The window in a benchtop oven's drawer has two glass panes of 152×52×4 mm with 3 mm corner radii, each pressed against a steel plate with an opening of 140×40 mm and 10 mm corner radii. A gasket between each pane and its plate keeps the glass off the steel and fills the gap, which is 1.2 mm once the door is screwed together; the inner plate can reach 280 °C, and flux fumes touch the gasket's edge. With two in each oven, 4,000 are needed a year.

At 280 °C rubber is out, so the gasket is glass-fibre felt, die cut from sheet. The felt is soft enough to spread the clamping over the glass, which could crack on a high spot of bare steel.

It is 1.5 mm thick when free. The door squeezes it to 1.2 mm, a fifth, and that takes up small errors in the plates and the glass.

The outline is that of the pane, 152 x 52 mm. The opening is 141 x 41 mm, 0.5 mm back from the steel's edge on every side, so that the felt stays out of view. Along the straight sides this leaves a band (152 - 141) / 2 = 5.5 mm wide for the glass to bear on. The same piece serves both panes.

The model, in OpenSCAD:

```openscad
// Pane gasket. Drawn free; it keeps the glass off the steel.

$fn = 96;

window_w = 140;
window_h = 40;
window_r = 10;
pane_lap = 6;
pane_r = 3;
pane_gasket_t = 1.5;
thick = pane_gasket_t;

module rounded_rectangle(w, h, r) {
    offset(r = r)
        square([w - 2 * r, h - 2 * r], center = true);
}

linear_extrude(height = thick)
    difference() {
        rounded_rectangle(window_w + 2 * pane_lap, window_h + 2 * pane_lap, pane_r);
        rounded_rectangle(window_w + 1, window_h + 1, window_r);
    }
```
